This is the small gear that tips the C of an X-ray stand about its arm. It sits on a reducer's shaft and drives a wheel on the C's spindle.

- Wheel: 52 teeth, module 2, 20 degrees, 32 mm wide. It is split into two 16 mm halves set against each other to remove play, so only one half drives in each direction.
- Ratio: at least 3:1. The motor's position can follow from your choice.
- Torque at the wheel: 140 N m steady, 280 N m peak, both ways.
- Shaft: 16 mm, with a 5 mm wide key, 28 mm long, standing 2 mm proud.
- Space between the plates either side: 41 mm.
- Slow, reversing, greased, and expected to last the life of the machine.
- 120 a year.

A ratio of 3:1 on 52 teeth allows at most 17, and below about 17 a standard 20 degree tooth is undercut at its root. So it has 17 teeth: 3.06:1, with a 34 mm pitch diameter. That size also leaves about 4 mm of metal between the keyway's corners and the tooth roots, and a tooth stands over the keyway.

Steady torque is 140 / 3.06 = 46 N m, or 2.7 kN at the teeth. As one half of the wheel drives at a time, only 16 mm of width counts: 2,700 / (16 x 2 x 0.303) is about 280 MPa at the root, and 560 at the peak. That calls for 42CrMo4 with hardened teeth.

The blank is turned, broached for the key and hobbed; the teeth are then hardened and the bore ground, so that it runs true on the shaft. The full 32 mm width meets both halves of the wheel and covers the whole key. It is a plain gear without a hub, since the key needs no more length.

The part in CadQuery (millimetres):

```python
"""Roll pinion."""

import math
import cadquery as cq

MODULE = 2
PINION_TEETH = 17
GEAR_X = (-101, -69)
BACKLASH = 0.05
ROLL_SHAFT_D = 16


def span(pair):
    return pair[1] - pair[0]


def make_gear(teeth, width, bore_d, key_w, key_to):
    """An involute spur gear, 20 degrees, with a tooth and the keyway on +x."""
    pitch = MODULE * teeth / 2
    base, root, tip = pitch * math.cos(math.radians(20)), pitch - 1.25 * MODULE, pitch + MODULE

    def flank(r, s):
        roll = math.acos(min(1, base / r))
        half = (math.pi * MODULE / 2 - BACKLASH) / (2 * pitch) + math.tan(math.radians(20)) - math.radians(20) - math.tan(roll) + roll
        return r * math.cos(half), s * r * math.sin(half)

    start = max(base, root - 0.2)
    tooth = (
        cq.Workplane("XY")
        .moveTo(*flank(root - 0.5, -1))
        .lineTo(*flank(start, -1))
        .threePointArc(flank(pitch, -1), flank(tip, -1))
        .lineTo(*flank(tip, 1))
        .threePointArc(flank(pitch, 1), flank(start, 1))
        .lineTo(*flank(root - 0.5, 1))
        .close()
        .extrude(width)
    )
    gear = cq.Workplane("XY").circle(root).extrude(width)
    for i in range(teeth):
        gear = gear.union(tooth.rotate((0, 0, 0), (0, 0, 1), 360 * i / teeth))
    bore = cq.Workplane("XY").circle(bore_d / 2).extrude(width)
    keyway = cq.Workplane("XY").box(key_to, key_w, width, centered=(False, True, False))
    return gear.cut(bore).cut(keyway)


ROLL_PINION = (PINION_TEETH, span(GEAR_X), ROLL_SHAFT_D, 5.04, ROLL_SHAFT_D / 2 + 2.3)

result = make_gear(*ROLL_PINION)
```
